A ring magnet has to be mounted on a motor shaft so that it turns true and drags a stirring bar above it. Heights count up from the shaft's shoulder.

- Shaft: 5 across above a 6 mm shoulder, ending 12 up. A flat lies 2 from its axis.
- Magnet: ferrite, 60 outside, 25 bore, 10 thick, bore edges chamfered 0.6. Two poles on its upper face.
- A fixed steel dome lies 20.5 above the shoulder. It is the underside of a hotplate, whose heater runs at up to 590 °C. The magnet should run 1.5 below it, no more.
- The housing's collar, 34 across, ends 1.2 above the shoulder and has an 18 mm hole for the shaft.

Torque is about 15 N mm at up to 1,500 rpm. The magnet must come off the shaft with its mount for service, from above. The stray field below should be small. Annual quantity 20,000.

Besides holding the magnet, this piece can strengthen it: an iron plate behind the ring closes the flux and keeps it from straying downward. Sintered steel gives that iron in a shape with all its steps along one axis, and only the bore and one thread need cutting.

The back is 60 across and 3 thick, and the hub below it 6 long. Together they set the magnet's underside at 9 above the shoulder and its top at 19, which is 1.5 below the dome. A spigot 24.9 across and 3 high centres the magnet, which is bonded on with silicone adhesive for 250 °C, because of the hotplate above. The 0.5 mm fillet at its root clears the magnet's chamfer. Between heater and dome lie 9 mm of ceramic fibre, so the bond stays cooler than the heater. How hot it gets is still to be measured, with the heater at its hottest and the motor stopped; it must stay below 250 °C.

The hub is 14 across, so it turns in the collar's 18 mm hole with 2 mm all round. The bore is 5.03. An M3 set screw bears on the shaft's flat at 3.8 up, where a key reaches it just above the collar.

The model, in FreeCAD:

```python
"""Magnet carrier. Its hub stands on the shaft's shoulder, which sets the magnet's height.

z counts up from the bench; the shoulder is at z = 68.5.
"""

import FreeCAD as App
import Part
from FreeCAD import Vector

SHAFT_D = 5
MAGNET_Z = 77.5
MAGNET_D = 60
BACK_T = 3
SPIGOT_D = 24.9
SPIGOT_H = 3
HUB_D = 14
HUB_L = 6
SET_SCREW_Z = 72.3


def carrier_blank():
    """The iron back that closes the magnet's flux, the spigot that centres the magnet, and the hub."""
    back = Part.makeCylinder(MAGNET_D / 2, BACK_T, Vector(0, 0, MAGNET_Z - BACK_T))
    spigot = Part.makeCylinder(SPIGOT_D / 2, SPIGOT_H, Vector(0, 0, MAGNET_Z))
    hub = Part.makeCylinder(HUB_D / 2, BACK_T + HUB_L, Vector(0, 0, MAGNET_Z - BACK_T - HUB_L))
    blank = back.multiFuse([spigot, hub]).removeSplitter()
    corners = [
        e for e in blank.Edges
        if isinstance(e.Curve, Part.Circle)
        and e.Curve.Radius < MAGNET_D / 2 - 0.01
        and MAGNET_Z - BACK_T - 0.01 < e.CenterOfMass.z < MAGNET_Z + 0.01
    ]
    return blank.makeFillet(0.5, corners)


bore = Part.makeCylinder(
    SHAFT_D / 2 + 0.015, SPIGOT_H + BACK_T + HUB_L, Vector(0, 0, MAGNET_Z + SPIGOT_H), Vector(0, 0, -1)
)
set_screw = Part.makeCylinder(1.5, HUB_D, Vector(0, 0, SET_SCREW_Z), Vector(1, 0, 0))
carrier = carrier_blank().cut(bore).cut(set_screw)

result = carrier
Part.show(result)
```
